Upper half of a motor pod on a small quadcopter, 200,000 a year. It holds the motor against its 0.85 mN m, stands its heat, and fixes the pod to the arm. Datum: motor axis, floor z = 0, +x away from the hull, mm.

- Motor: 7 can, z 5.3 to 21.8, pushed in from below.
- Soft ring above it: flange 6.9, z 21.8 to 22.35; collar 6.2 through the top.
- Arm: axis z 14.7; end face at x −11, then a neck of radius 2.95, with a flat underneath at z 12.7, to x −6.1 with a 2.8 hole at x −8.5. A circuit board, z 14.7 to 15.5, enters the pod along it to x −3.75, with a 3 hole at x −8.5.
- Lower half: meets at z 14.7, 11.6 across. Its hooks, 2.5 wide, catch at z 18.8 on the ±y sides. A 1.4 x 5 screw comes up at x −8.5, head seated at z 12.
- Blade guard: sprung 1.2 pin at x 6.75, with a 1.6 head at x 6.9 that must rest above z 18.8.
- Propeller blades: sweep above z 24.2.

Rooms may be humid.

Heat from the can and snap fits on two sides point to nylon, PA6. It is injection moulded, with two slides for the hook windows and the ledges under them.

The barrel follows the motor with a 0.95 mm wall. Three round ribs on a 6.84 mm circle bite the 7 mm can by 0.08 mm a side, so that some grip remains when the nylon is damp and warm. They stand at 0, 135 and 225 degrees, which keeps the arm side free for the board.

The screw's boss doubles as a 2.7 mm dowel through the arm's neck. One feature thus locates the pod, stops it from pulling off the arm and takes the screw.

On the outer side a boss carries the guard's pin in a 1.8 mm hole. The pin's head passes when it springs 0.3 mm inward, then overhangs the rim by that much. The top has a 6.3 mm opening, whose lip traps the ring's flange.

CAD program (CadQuery, mm):

```python
"""Motor housing."""

import math
import cadquery as cq

SPLIT = 14.7  # the arm's axis, where the pod's halves meet
POD_WALL = 0.95
PLAY = 0.1  # of a moulded fit
DRAFT = 1
ARM_R = 3.9
STUB = 11  # motor axis to the seam round the arm
NECK_R = ARM_R - POD_WALL
NECK_FLAT = 2
NECK_ROOT = 0.3
SCREW_L = 5
PILOT_D = 1.1
POD_WAIST = (5.8, SPLIT)
POD_MID = (5.5, 19)
POD_TOP = (4.8, 23.3)
POD_EDGE, STUB_BLEND = 0.7, 0.5
BOSS_X, BOSS_R, BOSS_Z, BOSS_FLARE = 6.8, 1.9, (SPLIT, 18.8), 1.4
LEDGE_R, LEDGE_Z, LEDGE_W = 6.2, 18, 5.2
LATCH_Z, LATCH_W, LATCH_H = 18.7, 2.6, 1
RIB_D, RIBS = 1.6, (0, 135, 225)
HOUSING_BITE = 0.08
POD_SCREW_X, POD_SCREW_Z, DOWEL_D = -8.5, 12, 2.7  # the screw's boss is a dowel through the arm's neck
RING_D = 6.2
CAN_D = 7
PIN_HOLE_X = 6.5
PIN_HOLE_D = 1.8


def block(x, y, z):
    """A box between two values on each axis."""
    (x0, x1), (y0, y1), (z0, z1) = sorted(x), sorted(y), sorted(z)
    return cq.Workplane(origin=(x0, y0, z0)).box(x1 - x0, y1 - y0, z1 - z0, centered=False)


def post(at, d, z0, z1, draft=0.0):
    """An upright round of diameter d at z0, which narrows toward z1 by the draft."""
    base, up = cq.Vector(*at, z0), cq.Vector(0, 0, z1 - z0)
    high = abs(z1 - z0)
    if draft:
        solid = cq.Solid.makeCone(d / 2, d / 2 - high * math.tan(math.radians(draft)), high, base, up)
    else:
        solid = cq.Solid.makeCylinder(d / 2, high, base, up)
    return cq.Workplane(obj=solid)


LIP_Z = POD_TOP[1] - POD_WALL


def stub():
    """One half of the pod's stub of arm."""
    return (
        cq.Workplane("YZ", origin=(-STUB, 0, SPLIT))
        .circle(ARM_R)
        .extrude(STUB - 3)
        .intersect(block((-90, 90), (-90, 90), (SPLIT, SPLIT + 40)))
    )


def neck_seat(end):
    """One half of the bore that grips the arm's neck."""
    root = NECK_ROOT + PLAY / 2
    return (
        cq.Workplane(origin=(0, 0, SPLIT))
        .polyline([(-STUB, 0), (end, 0), (end, NECK_R), (-STUB + root, NECK_R), (-STUB, NECK_R + root)])
        .close()
        .revolve(360, (0, 0), (1, 0))
        .intersect(block((-STUB, end), (-ARM_R, ARM_R), (SPLIT, SPLIT + ARM_R)))
    )


def motor_ribs(bite, floor, grip, mouth):
    """Three round crush ribs that bite the can so deep at the height of their grip, and open toward the mouth."""
    d = RIB_D + 2 * abs(grip - floor) * math.tan(math.radians(DRAFT / 2 + 0.1))
    rib = post(((CAN_D + RIB_D) / 2 - bite, 0), d, floor, mouth, DRAFT / 2 + 0.1)
    return [rib.rotate((0, 0, 0), (0, 0, 1), angle) for angle in RIBS]


def latch_windows():
    return [block((-LATCH_W / 2, LATCH_W / 2), (side * 4, side * 7), (LATCH_Z, LATCH_Z + LATCH_H)) for side in (1, -1)]


def boss_outline(z, r):
    """The boss's section at a height: round outside, with wings that flare into the pod."""
    root_x = BOSS_X - 0.4
    wing_x, wing_y = root_x - 1.8 * BOSS_FLARE, r + BOSS_FLARE
    # the middle of the wing's arc, which leaves its root along x
    half = math.hypot(1.8 * BOSS_FLARE, BOSS_FLARE) / 2
    mid_x, mid_y = root_x - half, r + half * math.tan(math.atan2(1, 1.8) / 2)
    return (
        cq.Workplane(origin=(0, 0, z))
        .moveTo(wing_x, -wing_y)
        .threePointArc((mid_x, -mid_y), (root_x, -r))
        .lineTo(BOSS_X, -r)
        .threePointArc((BOSS_X + r, 0), (BOSS_X, r))
        .lineTo(root_x, r)
        .threePointArc((mid_x, mid_y), (wing_x, wing_y))
        .close()
        .val()
    )


mouth, lip = (POD_WAIST[0] - POD_WALL, SPLIT), (POD_TOP[0] - POD_WALL + 0.15, LIP_Z)
room = (
    cq.Workplane("XZ")
    .moveTo(*mouth)
    .threePointArc((POD_MID[0] - POD_WALL, POD_MID[1]), lip)
    .lineTo(0, LIP_Z)
    .lineTo(0, SPLIT)
    .close()
    .revolve(360, (0, 0), (0, 1))
    .union(neck_seat(-3))
)
for rib in motor_ribs(HOUSING_BITE, LIP_Z + 0.1, LIP_Z - 1.5, SPLIT - 0.1):
    room = room.cut(rib)

dowel = (
    post((POD_SCREW_X, 0), DOWEL_D, SPLIT - NECK_FLAT, SPLIT + NECK_R + 0.3, -DRAFT / 2)
    .faces("<Z")
    .edges()
    .chamfer(0.2)
)

boss = cq.Workplane(
    obj=cq.Solid.makeLoft([boss_outline(z, r) for z, r in zip(BOSS_Z, (BOSS_R + 0.1, BOSS_R))])
)

ledge = (
    cq.Workplane("XZ")
    .polyline([(5, LEDGE_Z), (LEDGE_R, LEDGE_Z), (LEDGE_R - 0.1, LEDGE_Z + 0.5), (5, LATCH_Z + 0.9)])
    .close()
    .revolve(360, (0, 0), (0, 1))
    .intersect(block((-LEDGE_W / 2, LEDGE_W / 2), (-7, 7), (SPLIT, LIP_Z)))
)

pod_profile = (
    cq.Sketch()
    .arc(POD_WAIST, POD_MID, POD_TOP)
    .segment(POD_TOP, (0, POD_TOP[1]))
    .segment((0, POD_TOP[1]), (0, SPLIT))
    .segment((0, SPLIT), POD_WAIST)
    .assemble()
    .vertices(">XY")
    .fillet(POD_EDGE)
)
housing = (
    cq.Workplane("XZ")
    .placeSketch(pod_profile)
    .revolve(360, (0, 0), (0, 1))
    .union(stub())
    .edges("%BSPLINE")
    .fillet(STUB_BLEND)
    .union(boss)
    .union(ledge)
    .cut(room)
    .cut(post((0, 0), RING_D + PLAY, LIP_Z - 1, POD_TOP[1]))
    .cut(post((PIN_HOLE_X, 0), PIN_HOLE_D, *BOSS_Z))
    .cut(post((PIN_HOLE_X, 0), PIN_HOLE_D + 0.4, SPLIT, SPLIT + 0.5, 25))
)
for window in latch_windows():
    housing = housing.cut(window)
housing = housing.union(dowel).cut(
    post((POD_SCREW_X, 0), PILOT_D, POD_SCREW_Z, POD_SCREW_Z + SCREW_L + 0.5)
)

result = housing
```
